- Closes one end of a vacuum gripper's ejector bar, lets the spent air out, and passes blow-off air from a valve on top to the plate below.
- Bar end: 110 × 33 mm, with a room of 72 × 25 mm, corners R8, in its middle. Gasket 0.8 mm when squeezed. M4 threads at (±50, ±11.5) from the middle, for screws 25 mm long.
- Valve axis: vertical, on the bar's centre line, 8.3 mm out from the bar's end. On top: valve with a 6 mm outlet, a seal 12 mm across, and M4 screws at 16 mm either side, reaching 6 mm in.
- Below, on the same axis: port in the plate with an O-ring groove 12 mm across. M4 threads in the plate at 42.5 mm either side, to draw the joint tight.
- Flow out: up to 1400 l/min. Blow-off air mustn't mix with it.
- One per gripper, 100 a year.

Two air paths have to cross in one small block. The blow-off air goes straight down a 6 mm bore in the middle, and the exhaust leaves through a slot on either side of it. A wall of 3.5 mm parts them.

The slots are 27 × 11 mm, together 542 mm², so 1400 l/min leaves at 23.3 l/s / 542 mm² = 43 m/s. They are 11 mm high because the valve's blind threads end just above them, with 1.4 mm of metal between.

At 15 mm thick, the cap covers both 12 mm seals with 1.5 mm to spare on each side. The end screws' heads are sunk 1.5 mm, and the screws reach 10.7 mm into the bar. Two upright 4.5 mm holes take the screws that draw the cap onto the lower O-ring.

It is milled from flat 6061 bar in three set-ups and anodised.

The part in build123d (millimetres):

```python
"""Exhaust cap. Two exhaust slots; the blow-off air goes straight down between them, into the plenum.

x = 0 is the face on the gasket, 0.8 mm out from the bar's end; x points away from the bar, and z up.
"""

from collections import namedtuple
from build123d import *

Thread = namedtuple("Thread", "d pitch core")
M3, M4, M5 = Thread(3, 0.5, 2.5), Thread(4, 0.7, 3.3), Thread(5, 0.8, 4.2)
M10, M12 = Thread(10, 1.5, 8.5), Thread(12, 1.75, 10.2)
CLEAR = {M3: 3.4, M4: 4.5, M5: 5.5, M10: 11, M12: 13.5}
HEAD_BORE = {M3: 6, M4: 7.5, M5: 9.5, M10: 18}
RUN_ON = 2  # pitches of core hole under a blind thread
DRILL_POINT = 0.3  # height of a 118 degree point, in diameters
GASKET_GAP = 0.8
BAR_L, BAR_W, BAR_H, BAR_R = 450, 110, 33, 1
CAP_T, EXHAUST_SCREW_SINK = 15, 1.5
CAP_SCREW_Y = 50
CAP_SCREW_Z = 11.5
BAR_SCREW_Y = 42.5
FEED_D = 6
EXHAUST_Y, EXHAUST_L, EXHAUST_W = 20, 27, 11
VALVE_SCREW_Y, VALVE_SCREW_TAP = 16, 7.2
CAP_X = BAR_L / 2 + GASKET_GAP
CAP_MID = CAP_X + CAP_T / 2


def both(xs, ys):
    """Places mirrored about both axes."""
    return sorted({(i * x, j * y) for x in xs for y in ys for i in (-1, 1) for j in (-1, 1)})


def around(centres, pattern):
    return [(x + u, y + v) for x, y in centres for u, v in pattern]


CAP_SCREWS = both((CAP_SCREW_Y,), (CAP_SCREW_Z,))
HOLD_DOWNS = [(-CAP_MID, y) for _, y in both((0,), (BAR_SCREW_Y,))]  # draw the exhaust cap onto the blow-off port's ring
VALVE_SCREWS = both((0,), (VALVE_SCREW_Y,))
UP = (0, 0, 1)
RIGHT = (1, 0, 0)
UNDER_TOP = (Align.CENTER, Align.CENTER, Align.MAX)


def facing(at, way):
    """A place whose z axis points this way; its x axis stays level."""
    way = Vector(way).normalized()
    return Location(Plane(at, x_dir=RIGHT if abs(way.Z) > 0.999 else Vector(UP).cross(way), z_dir=way))


def on(z, places, way=UP):
    return [facing((x, y, z), way) for x, y in places]


def drilled(d, depth):
    Hole(d / 2, depth)
    with Locations((0, 0, -depth)):
        Cone(0, d / 2, DRILL_POINT * d, align=UNDER_TOP, mode=Mode.SUBTRACT)


def tapped(thread, depth):
    drilled(thread.core, depth + RUN_ON * thread.pitch)
    Hole(thread.d / 2, depth)


def cap_holes(sink):
    """The four cover screws, and the two that hold a valve on top."""
    with Locations([facing((CAP_T, y, z), RIGHT) for y, z in CAP_SCREWS]):
        CounterBoreHole(CLEAR[M4] / 2, HEAD_BORE[M4] / 2, sink)
    with Locations(on(BAR_H / 2, around([(CAP_T / 2, 0)], VALVE_SCREWS))):
        tapped(M4, VALVE_SCREW_TAP)


with BuildPart() as cap:
    with BuildSketch(Plane.YZ):
        RectangleRounded(BAR_W, BAR_H, BAR_R)
        with Locations(both((EXHAUST_Y,), (0,))):
            SlotOverall(EXHAUST_L, EXHAUST_W, mode=Mode.SUBTRACT)
    extrude(amount=CAP_T)
    cap_holes(EXHAUST_SCREW_SINK)
    with Locations((CAP_T / 2, 0, 0)):
        Hole(FEED_D / 2)
    with Locations([(CAP_T / 2, y, 0) for _, y in HOLD_DOWNS]):
        Hole(CLEAR[M4] / 2)

result = cap.part
```
